A compound gear for the second and third stages of a servo gearbox. It turns directly above the motor's pinion, so its support is in the way of its own wheel. Zero height is the top of that support.

- Fixed steel pin, 1.2 mm; cover face at 9.6.
- Support: 4.0 mm across down to -2.2, then 6.4 mm across.
- Driver: 9 teeth, module 0.4, 25 degrees, shift +0.33, from -3.7 to -1.5, centres 9.0 mm, ratio 4:1. Its own large wheel turns just below -3.7.
- Driven wheel: 36 teeth, module 0.4, 25 degrees, shift -0.33, from 5.4 to 9.5, centres 9.0 mm, ratio 4:1.
- A 7 mm pinion on the driver's axis turns from -1.4 up.
- Stall 0.05 N m, 650 rpm free, greased, damp air.
- 200,000 a year.

The wheel has to mesh below the top of its own support, so the gear becomes a bell. Its hollow is 7.0 mm across and clears the 6.4 mm support by 0.3 mm all round, with a 1.0 mm wall. The bell's ceiling runs on the support's top, and above it the bore holds the pin over 9.4 mm, which keeps the gear upright.

Acetal is moulded here because it slides well on steel and keeps its size in damp air. The 36-tooth wheel is 1.7 mm thick, which fits between the wheel below and the pinion above with 0.3 mm to each.

At the top a 9-tooth pinion, 4.4 mm long, covers the driven wheel's whole face. At stall it passes on 26 N. A 5 mm neck joins it to the bell.

Three gates feed the wheel's underside. Each sits in a recess 0.15 mm deep, so that its torn mark cannot drag on the wheel turning below.

CAD program (FreeCAD, mm):

```python
"""Second gear. Built up from its wheel's underside at z = 0, which lies 3.4 below the top of the support, the brief's zero.

HOOD_TOP is the top of the support. It, GEAR_2_Z, GEAR_2_NECK_TOP and TRAIN_TOP are heights in the servo, 28.2 more than in the brief.
"""

from math import acos, cos, pi, radians, sin, tan
import FreeCAD as App
import Part
from FreeCAD import Vector

DRAFT = 1
PLAY = 0.1  # at thrust faces
LEAD_IN = 0.3
HOOD_TOP = 28.2
PINION_2, WHEEL_2 = (0.4, 9, 25, 0.33, 4.6, 2.74), (0.4, 36, 25, -0.33, 15.1, 13.24)
PINION_3 = PINION_2
THINNING = 0.05  # each tooth is thinned by this part of its module
GEAR_2_Z, GEAR_2_FACE, BELL_D, BELL_WALL = 24.8, 1.7, 9.0, 1.0
GEAR_2_NECK_D, GEAR_2_NECK_TOP = 5.0, 33.3
GATES, GATE_RING, GATE_RECESS_D, GATE_SINK = 3, 4.8, 1.5, 0.15  # gear 2's gate marks lie sunk, as gear 1 passes under them
TRAIN_TOP = 37.7
SHORT_PIN_D = 1.2
RUNNING_PLAY = 0.05
ORIGIN, Z_AXIS = Vector(0, 0, 0), Vector(0, 0, 1)


def lean(height, angle):
    """How far a wall of that height leans at that angle."""
    return height * tan(radians(angle))


def spline(points):
    curve = Part.BSplineCurve()
    curve.interpolate(points)
    return curve.toShape()


def teeth(gear):
    """An involute spur gear's outline with round roots; a tooth points along x."""
    module, count, pressure_angle, shift, tip_d, root_d = gear
    angle, pitch = radians(pressure_angle), 2 * pi / count
    r_base, r_tip, r_root = module * count / 2 * cos(angle), tip_d / 2, root_d / 2
    r_foot = max(r_base, r_root + 0.35 * module)
    involute = lambda a: tan(a) - a
    half = lambda r: (pi / 2 + 2 * shift * tan(angle) - THINNING) / count + involute(angle) - involute(acos(r_base / r))
    polar = lambda r, a: Vector(r * cos(a), r * sin(a), 0)
    flank = [r_foot + (r_tip - r_foot) * t for t in (0, 0.12, 0.35, 0.65, 1)]
    tooth = [
        spline([polar(r, -half(r)) for r in flank]),
        Part.Arc(polar(r_tip, -half(r_tip)), polar(r_tip, 0), polar(r_tip, half(r_tip))).toShape(),
        spline([polar(r, half(r)) for r in reversed(flank)]),
        Part.Arc(polar(r_foot, half(r_foot)), polar(r_root, pitch / 2), polar(r_foot, pitch - half(r_foot))).toShape(),
    ]
    return Part.Face(Part.Wire([edge.rotated(ORIGIN, Z_AXIS, 360 * i / count) for i in range(count) for edge in tooth]))


def bore(d, depth, lead_in=LEAD_IN, taper=0.0):
    """A hole's room from its mouth at z = 0 upward, with a lead-in chamfer."""
    points = [(0, 0), (d / 2 + lead_in, 0), (d / 2, lead_in), (d / 2 - lean(depth - lead_in, taper), depth), (0, depth), (0, 0)]
    profile = Part.Face(Part.makePolygon([Vector(x, 0, z) for x, z in points]))
    return profile.revolve(ORIGIN, Z_AXIS, 360)


ceiling, height = HOOD_TOP + PLAY - GEAR_2_Z, TRAIN_TOP - GEAR_2_Z
shoulder, neck = ceiling + 1.4 * BELL_WALL, GEAR_2_NECK_TOP - GEAR_2_Z

wheel = teeth(WHEEL_2).extrude(Vector(0, 0, GEAR_2_FACE))

bell_height = shoulder - GEAR_2_FACE
bell = Part.makeCone(BELL_D / 2, BELL_D / 2 - lean(bell_height, DRAFT), bell_height, Vector(0, 0, GEAR_2_FACE))
bell = bell.makeFillet(0.6, [e for e in bell.Edges if abs(e.CenterOfMass.z - shoulder) < 1e-4])

neck_height = neck - shoulder
neck_cone = Part.makeCone(GEAR_2_NECK_D / 2, GEAR_2_NECK_D / 2 - lean(neck_height, DRAFT), neck_height, Vector(0, 0, shoulder))

pinion = teeth(PINION_3).extrude(Vector(0, 0, height - neck)).translated(Vector(0, 0, neck))

gear = wheel.fuse(bell).fuse(neck_cone).fuse(pinion).removeSplitter()
gear = gear.cut(bore(BELL_D - 2 * BELL_WALL, ceiling, taper=DRAFT))
gear = gear.cut(bore(SHORT_PIN_D + RUNNING_PLAY, height - ceiling).translated(Vector(0, 0, ceiling)))
for i in range(GATES):
    a = 2 * pi * i / GATES
    gear = gear.cut(Part.makeCylinder(GATE_RECESS_D / 2, GATE_SINK, Vector(GATE_RING * cos(a), GATE_RING * sin(a), 0)))

result = gear
Part.show(result)
```
